- Turns a crank's rotation into the side-to-side sway of a toy figure's leg. Datum: the crank's axis at mid stroke; x rearward, y along the stroke.
- Crank pin: 4 mm acetal, orbit radius 4.5 mm, entering from below.
- The leg's tail enters from above at (-3.9, -20.1): a round bar 4.4 mm across, lying 6 mm long in x. It rises 0.5 mm at the ends of the stroke.
- Guides 18.3 mm apart; height between floor and lid 3.05 mm.
- At the same level: a pinion, 6 mm over its tips, at (-5.1, 12.9), and a gear of 21 mm at (-17.1, 16.7).
- 41 strokes a minute; worst load 116 N along y, with the crank at dead centre.
- Greased, indoors. Yearly need: 200,000.

Sliding on plastic under a 116 N peak suggests acetal, moulded as a flat plate 18 mm wide, 2.8 mm thick and 33.5 mm long. That leaves 0.3 mm of play between the guides.

A cross slot of 13.5 x 4.3 mm lets the crank pin move in x and push only in y. A window of 6.8 x 4.7 mm takes the tail. The bars beyond slot and window are about 4.5 mm deep at their middles, since they carry the full load.

A square front corner would hit the large gear at the end of the stroke, so the front corners are cut back by 7.8 x 4.2 mm. A round relief keeps 0.8 mm from the pinion's tips. These cuts leave about 2.1 mm of plastic round the slot's ends. The estimated peak there is 58 MPa, against some 65 that acetal bears, so it needs a test. Chamfers on the entry sides guide pin and tail in.

The part in FreeCAD (millimetres):

```python
"""Sway slider."""

import FreeCAD as App
import Part
from FreeCAD import Vector
from math import acos, cos, degrees, dist, radians, sin

PLAY, SLIDE = 0.2, 0.3  # running fits between mouldings: in a bore, in a guide
LEAD_IN = 0.3
LEG_Y = 33
TURRET_AT = (-22, 0)
COLUMN_AT = (2, 0)
MODULE = 0.5
MESH_PLAY = 0.1
PINION = 10
WHEEL = 40
BIG_WHEEL = 44
CLUTCH_PINION = 16


def centres(a, b):
    return MODULE * (a + b) / 2 + MESH_PLAY


def polar(at, radius, angle):
    return at[0] + radius * cos(radians(angle)), at[1] + radius * sin(radians(angle))


FIRST_AT = polar(TURRET_AT, centres(PINION, WHEEL), degrees(acos(dist(TURRET_AT, COLUMN_AT) / 2 / centres(PINION, WHEEL))))
BRANCH_AT = polar(FIRST_AT, centres(PINION, WHEEL), 30)
CLUTCH_AT = polar(BRANCH_AT, centres(PINION, BIG_WHEEL), -39)
CRANK_AT = polar(CLUTCH_AT, centres(CLUTCH_PINION, BIG_WHEEL), -107)
CRANK_R = 4.5
CRANK_PIN_D = 4
SLIDER_W, SLIDER_Z, SLIDER_EDGE, SLIDER_JAW, SLIDER_CORNER = 18, (30, 32.8), 4.5, 4.5, (7.8, 4.2)
SLIDER_RELIEF = 0.8  # from the slider's nose to the motor pinion's tips at the end of the stroke
TAIL_X = (0.4, 6)
TAIL_KNOB = 4.4


def make_sway_slider():
    """Its origin lies on the crank's axis at mid stroke, 30 mm below the plate's underside. A window takes the left leg's tail."""
    tail, half = (sum(TAIL_X) / 2 - CRANK_AT[0], -LEG_Y - CRANK_AT[1]), SLIDER_W / 2
    front, rear, (run, rise) = (CRANK_PIN_D + SLIDE) / 2 + SLIDER_EDGE, tail[1] - TAIL_KNOB / 2 - SLIDER_JAW, SLIDER_CORNER
    pinion = COLUMN_AT[0] - CRANK_AT[0], COLUMN_AT[1] - CRANK_AT[1] - CRANK_R
    bottom, top = SLIDER_Z
    height = top - bottom

    corners = [(-half, rear), (half, rear), (half, front - rise), (half - run, front), (run - half, front), (-half, front - rise)]
    outline = Part.makePolygon([Vector(x, y, bottom) for x, y in corners + corners[:1]])
    slider = Part.Face(outline).extrude(Vector(0, 0, height))

    window_x, window_y = TAIL_X[1] - TAIL_X[0] + 4 * SLIDE, TAIL_KNOB + SLIDE
    window = Part.makeBox(window_x, window_y, height, Vector(tail[0] - window_x / 2, tail[1] - window_y / 2, bottom))
    relief = Part.makeCylinder(MODULE * (PINION / 2 + 1) + SLIDER_RELIEF, height, Vector(pinion[0], pinion[1], bottom))
    slider = slider.cut(window).cut(relief)
    upright = [e for e in slider.Edges if len(e.Vertexes) == 2 and abs(e.Vertexes[0].Z - e.Vertexes[1].Z) > height / 2]
    slider = slider.makeFillet(0.5, upright)

    c, r = (2 * CRANK_R + PLAY) / 2, (CRANK_PIN_D + SLIDE) / 2
    slot = Part.Wire([
        Part.LineSegment(Vector(-c, -r, bottom), Vector(c, -r, bottom)).toShape(),
        Part.Arc(Vector(c, -r, bottom), Vector(c + r, 0, bottom), Vector(c, r, bottom)).toShape(),
        Part.LineSegment(Vector(c, r, bottom), Vector(-c, r, bottom)).toShape(),
        Part.Arc(Vector(-c, r, bottom), Vector(-c - r, 0, bottom), Vector(-c, -r, bottom)).toShape(),
    ])
    slider = slider.cut(Part.Face(slot).extrude(Vector(0, 0, height)))

    def rim(at, size_x, size_y, z):
        return [
            e for e in slider.Edges
            if abs(e.CenterOfMass.z - z) < 0.01
            and abs(e.CenterOfMass.x - at[0]) < size_x / 2 + 0.01
            and abs(e.CenterOfMass.y - at[1]) < size_y / 2 + 0.01
        ]

    # the crank pin comes from below, the tail from above
    return slider.makeChamfer(LEAD_IN, rim((0, 0), 2 * (c + r), 2 * r, bottom) + rim(tail, window_x, window_y, top))


result = make_sway_slider()
Part.show(result)
```
